This part stands between a robotic mower's blades and everything else. It hangs on the floating cutting head. Datum: spindle axis and underside of the blades; x forward, z up, mm.

- Blades: sweep a 180 circle at z 0, at 3,500 rpm. Their disc is 150 across, its top at z 8, but below z 5.5 between radius 33 and 44; a lip on it, radius 24 to 26, rises to z 13.
- Head: six bosses on a 74 circle, evenly spaced, the first 30 degrees from straight ahead, faces at z 13.5, with 2.9 holes. The rubber bellows' flange, 1.5 thick, lies on the same level, from radius 41.5 outward, under the head's foot at z 14.7.
- Caster: swivels about x 157, sweeping a radius of 55.

Standing grass must get in from the front, but openings there may not exceed 10 mm. Feet must meet this part before the blades. At humps it has to push the 12 N head upward. The lowest cut is 20 mm above ground. Volume: 30,000 a year.

The guard slides over soil and gets knocked, so it is moulded in PP-GF30, which is tough and takes up hardly any water.

A plate over the disc leaves 2 mm above it and has a 56 mm hole for the rotating lip. Its top at z 13.5 leaves 1.2 mm under the head's foot, so the six screws also clamp the bellows' flange. Their heads hang down to z 7.1, into the hollow of the disc, and clear it by over 1.5 mm.

The rim is 193 mm across and clears the blade tips by about 3.5 mm. It reaches 8 mm below them, which still leaves 12 mm to the ground at the lowest cut.

In front the rim gives way to ten tines at 12 mm pitch. They are 2.6 mm thick at the root, so the gaps between them stay under 10 mm. From the outermost tines to the rim the gap runs on the slant: if the opening in the rim ended 76.5 mm from the middle, it would be about 12 mm and miss the limit by about 2 mm. So the opening ends at 73.5 mm on each side, and that gap is 8 mm at most. Most tines have a ramp that turns a push from a hump into lift. The two nearest the caster are almost upright, to let it swivel, and between them a plain wall closes the front.

The model, in CadQuery:

```python
"""Guard. Its rim and its comb reach below the blades all round."""

import math
import cadquery as cq

WALL = 3.5
RIB_DRAFT = 0.6  # degrees, ribs, bosses and bores
SHUT_OFF = 3  # degrees, edges along which the halves of a mould shut on each other
ST35 = (2.8, 3.9, 8)
DIAL_X = 155
DISC_TOP = 8
GUARD_Z, GUARD_R, GUARD_HEM = DISC_TOP + 2, 96.5, -8
GUARD_TOP = GUARD_Z + WALL
GUARD_SCREW_R, GUARD_SCREWS = 37, 6
TINES, TINE_PITCH, TINE_Y, TINE_REACH = 5, 12, 18, 28  # on each side of the guard's comb; their gaps are under 10
BELLOWS_R = (63.5, 79)
CASTER_X = 312
TRAIL = 20
CASTER_R = 35
CASTER_ROOM = TRAIL + CASTER_R + 5.5  # the guard keeps this far from the stem


def slope(degrees):
    return math.tan(math.radians(degrees))


def polar(r, degrees):
    return r * math.cos(math.radians(degrees)), r * math.sin(math.radians(degrees))


def block(points, z0, z1, lean):
    """An outline drawn from z0 to z1; its sides lean in on the way."""
    return cq.Workplane("XY", origin=(0, 0, z0)).polyline(points).close().extrude(z1 - z0, taper=lean)


def oblong(x0, x1, y0, y1):
    return [(x0, y0), (x1, y0), (x1, y1), (x0, y1)]


def peg(at, z0, z1, d, lean):
    """A boss or a cored hole, d across at z0 and drafted toward z1."""
    h = z1 - z0
    return cq.Workplane(obj=cq.Solid.makeCone(d / 2, d / 2 - h * slope(lean), h, cq.Vector(at[0], at[1], z0)))


def turned(profile):
    """A section (r, z) revolved about z."""
    return cq.Workplane("XZ").polyline(profile).close().revolve(360, (0, 0, 0), (0, 1, 0))


def ring(r, z0, z1, thick=2):
    """A drafted ring rib with its root at z0."""
    less = abs(z1 - z0) * slope(RIB_DRAFT)
    return turned([(r - thick / 2, z0), (r + thick / 2, z0), (r + thick / 2 - less, z1), (r - thick / 2 + less, z1)])


def ring_piece(r, z0, z1, thick, degrees):
    """So many degrees of a ring rib, about +x."""
    wedge = block([(0, 0), polar(2 * r, -degrees / 2), polar(2 * r, degrees / 2)], z0, z1, RIB_DRAFT)
    return ring(r, z0, z1, thick).intersect(wedge)


def guard_mouth():
    """The grass comes in at the front, through the comb."""
    half = TINE_Y + TINES * TINE_PITCH - 4.5  # leaves 8 at most, on the slant, between the outermost tines and the rim
    return block(oblong(44, GUARD_R + TINE_REACH + 5, -half, half), GUARD_HEM - 1, GUARD_Z, SHUT_OFF)


def tine(y):
    """A skid ahead of the blades: its ramp lifts the head over a hump. Those behind the caster are shorter."""
    heel = math.sqrt((GUARD_R - 3) ** 2 - (abs(y) - 1) ** 2)
    toe = min(heel + TINE_REACH - 4, CASTER_X - DIAL_X - math.sqrt(max(CASTER_ROOM**2 - y * y, 0)) - 1)
    side_view = (
        cq.Workplane("XZ")
        .polyline([(heel - 1, GUARD_HEM), (heel + 3, GUARD_HEM), (toe, GUARD_Z - 4), (toe, GUARD_TOP), (heel - 1, GUARD_TOP)])
        .close()
        .extrude(200, both=True)
    )
    return block(oblong(heel, toe, y - 1.3, y + 1.3), GUARD_Z + 1, GUARD_HEM, RIB_DRAFT).intersect(side_view)


top, r, last = GUARD_TOP, GUARD_R, TINE_Y + (TINES - 1) * TINE_PITCH
visor = (
    peg((TINE_REACH, 0), GUARD_Z, top, 2 * r - 6, 10)
    .intersect(block(oblong(50, 2 * r, -last - 3, last + 3), GUARD_Z, top, 10))
    .cut(peg((CASTER_X - DIAL_X, 0), GUARD_Z, top, 2 * CASTER_ROOM, -10))
)

guard = turned([
    (28, GUARD_Z), (r - 7, GUARD_Z), (r - 3.3, GUARD_Z - 4), (r - 2.7, GUARD_HEM),
    (r, GUARD_HEM), (r - 0.5, GUARD_Z - 1), (r - 5, top), (28, top),
])
guard = guard.cut(guard_mouth()).union(visor).union(ring(BELLOWS_R[1] + 6, top - 1, top + 4, 2.4))
for k in range(TINES):
    for side in (1, -1):
        guard = guard.union(tine(side * (TINE_Y + k * TINE_PITCH)))
guard = guard.union(
    ring_piece(r - 1.8, GUARD_Z + 1, GUARD_HEM, 2.6, 2 * math.degrees(math.asin(TINE_Y / (r - 1.8))))
)  # a wall toward the caster

# the six screws; the first lies 30 degrees from straight ahead
screws = (
    cq.Workplane("XY", origin=(0, 0, GUARD_Z))
    .polarArray(GUARD_SCREW_R, 180 / GUARD_SCREWS, 360, GUARD_SCREWS)
    .circle(ST35[1] / 2)
    .extrude(WALL)
)
result = guard.cut(screws)
```
